On a small underwater thruster, a nylon propeller is clamped by an M5 nut with about 1,000 N, but the shaft has hardly any shoulder to press against. Measure along the shaft from the start of its taper: behind it the shaft is 5.95 mm thick, and ahead it narrows at 20° to its axis to 5.0 mm. The propeller's hub, 20 mm across, begins 2.5 mm ahead, with a cross slot of 14.6 x 2.6 mm in its face. The fixed motor mount ends 1.5 mm behind the datum. The shaft turns at 4,200 rpm both ways, in sea water. Eight are needed a year.

Pressed straight on the shaft's step, the nylon, with its 5.1 mm bore and its slot, would have only about 5 mm² and nearly 200 MPa. This ring spreads the force. Its face is 18 mm across, and after bore and slot some 209 mm² remain, so the nylon sees about 5 MPa.

Behind, the ring has a 20° cone that matches the shaft's taper, so it centres itself as the nut is tightened. The cone bears between 5.95 and 5.1 mm diameter, 7.4 mm² seen along the shaft, at about 136 MPa. Stainless 316 takes that, and the sea too.

The ring is 3 mm thick and reaches from 0.5 mm behind the datum to 2.5 mm ahead. That leaves 1 mm to the fixed mount. The rest of the bore is 5.1 mm, so it slides on by hand. Turning cuts rim, bore and cone in one chucking, which keeps them true to each other; the propeller's face follows in a second.

The part in CadQuery (millimetres):

```python
"""Drive collar. The shaft's taper starts at z = 15.5, and the propeller lies ahead, toward +z."""

import math
import cadquery as cq

SHAFT_D = 6
TRACK_D = SHAFT_D - 0.05
PROP_BORE = 5.1
CONE_Z, CONE_ANGLE = 15.5, 20  # the shaft's shoulder, which also leads the seals on
DRIVE_COLLAR_D, DRIVE_COLLAR_T = 18, 3  # the nut, at 1 N m over its running torque, clamps the hub between this collar, at 5 MPa, and a large washer, at 6.5 MPa
PROP_Z = 18


def turned(*points):
    """A body of revolution about z, from its (radius, z) outline."""
    return cq.Workplane("XZ").polyline(points).close().revolve(360, (0, 0, 0), (0, 1, 0))


LEAD_IN = 0.5
CONE_SLOPE = math.tan(math.radians(CONE_ANGLE))
DRIVE_COLLAR_Z = PROP_Z - DRIVE_COLLAR_T
DRIVE_COLLAR_BORE = [
    (TRACK_D / 2 + (CONE_Z - DRIVE_COLLAR_Z) * CONE_SLOPE, DRIVE_COLLAR_Z),
    (PROP_BORE / 2, CONE_Z + (TRACK_D - PROP_BORE) / 2 / CONE_SLOPE),
    (PROP_BORE / 2, PROP_Z),
]

ring = turned(
    *DRIVE_COLLAR_BORE,
    (DRIVE_COLLAR_D / 2, PROP_Z),
    (DRIVE_COLLAR_D / 2, DRIVE_COLLAR_Z + LEAD_IN),
    (DRIVE_COLLAR_D / 2 - LEAD_IN, DRIVE_COLLAR_Z),
)

result = ring
```
